- Carries a robot's pump, valve and electronics behind its base. Datum: turning axis on the bench; x rearwards, z up.
- Base: walls with inner faces at y = ±24.5 mm, ending at x = 49. M3 screws pass through them at x = 28 and 43, z = 12.5. A servo fills the base up to x = 17, and its lead runs out along the bench.
- Pump: lies across at x = 91, 28 mm tall on its pad. Its 24.4 mm motor is tied down at y = 8.5 and 16.
- Valve: 20 x 13 x 15 mm at (60, -9), tied at x = 64.
- Four M3 posts at x = 58 and 108, y = ±19.5, carry a deck whose underside is at z = 49.
- Leads are tied at the -y edge at x = 70, and a hose at (70, 20).
- Load: 20 N down at x = 118, from pushing plugs in.
- Indoors; 1,000 a year.

Everything hangs behind the base, so stiffness comes first. I use 2 mm mild steel, three times as stiff as aluminium, and accept the extra weight. It is laser cut, folded twice, drilled for the base's screws and painted.

The top lies at z = 19. The pump then reaches about 47, just under the deck, and the servo's lead passes below. Two tabs, 12 mm deep, fold down inside the base's walls. Across them the tray measures 48.6 mm, so it slides in with 0.2 mm a side before the screws draw it tight. It starts at x = 22, clear of the servo. The tabs' four 3.6 mm screw holes end 0.7 mm below the bends, where folding would pull them oval, so they are drilled after it and not laser cut.

The tabs end at x = 48, and a 2 mm relief beside each bend keeps the fold from tearing the flat part. That leaves 38.6 mm, the weakest section: 20 N x 70 mm on 25.7 mm³ is 54 MPa, far below yield.

Slots of 4 x 2 mm let cable ties hold pump, valve, leads and hose without brackets.

The model, in CadQuery:

```python
"""Pump tray."""

from math import cos, radians, sin
import cadquery as cq

T = 2  # every plate
BEND_R = 2
M3_HOLE = 3.4


def polar(length, angle, start=(0, 0)):
    return start[0] + length * cos(radians(angle)), start[1] + length * sin(radians(angle))


BASE_W = 53
TRAY_X, TRAY_Z, TAB_END, TAB_H = (22, 114), 19, 48, 12
TRAY_PLAY = 0.2  # at each wall, until the screws draw it in
TRAY_W = BASE_W - 2 * (T + TRAY_PLAY)
TRAY_SCREWS, TRAY_SCREW_Z, TAB_HOLE = (28, 43), 12.5, 3.6
POSTS = [(x, y) for x in (58, 108) for y in (-19.5, 19.5)]
PUMP_AT = (91, 2)
MOTOR_D = 24.4
VALVE_AT = (60, -9)
VALVE_W = 13
TIE_SLOT = (4, 2)
LEAD_D = 5
BUNDLE_TIE, HOSE_TIE, VALVE_TIE = (70, -TRAY_W / 2), (70, 20), (64, VALVE_AT[1])
PUMP_TIES = [(PUMP_AT[0], y) for y in (8.5, 16)]


def block(start, end, width, bottom, height):
    """A box from x = start to end, centred in y, standing on z = bottom."""
    return cq.Workplane("XY", origin=(start, 0, bottom)).box(
        end - start, width, height, centered=(False, True, False)
    )


def tie_slots(places, width, angle=0, sides=(-1, 1)):
    """The slots beside a web of that width; with one side only, the tie goes round the sheet's edge."""
    points = [polar(k * (width + TIE_SLOT[1]) / 2, angle, p) for p in places for k in sides]
    return (
        cq.Workplane("XY", origin=(0, 0, TRAY_Z - T))
        .pushPoints(points)
        .slot2D(*TIE_SLOT, angle + 90)
        .extrude(T)
    )


start, end = TRAY_X

# The bent sheet with its two tabs
inside = (
    block(start, TAB_END, TRAY_W - 2 * T, TRAY_Z - TAB_H, TAB_H - T)
    .edges("|X and >Z")
    .fillet(BEND_R)
)
sheet = (
    block(start, TAB_END, TRAY_W, TRAY_Z - TAB_H, TAB_H)
    .edges("|X and >Z")
    .fillet(BEND_R + T)
    .cut(inside)
)

# The flat plate, relieved beside the bends
plate = (
    block(TAB_END + T, end, TRAY_W, TRAY_Z - T, T)
    .edges("|Z")
    .fillet(2)
    .union(block(start, end, TRAY_W - 2 * (T + BEND_R + 1), TRAY_Z - T, T))
    .cut(
        cq.Workplane("XY", origin=(0, 0, TRAY_Z - T))
        .pushPoints(POSTS)
        .circle(M3_HOLE / 2)
        .extrude(T)
    )
    .cut(tie_slots(PUMP_TIES, MOTOR_D))
    .cut(tie_slots([VALVE_TIE], VALVE_W, 90))
    .cut(tie_slots([HOSE_TIE], LEAD_D))
    .cut(tie_slots([BUNDLE_TIE], 2 * LEAD_D, 90, sides=[1]))
)

screw_holes = (
    cq.Workplane("XZ")
    .pushPoints([(x, TRAY_SCREW_Z) for x in TRAY_SCREWS])
    .circle(TAB_HOLE / 2)
    .extrude(TRAY_W, both=True)
)

result = sheet.union(plate).cut(screw_holes)
```
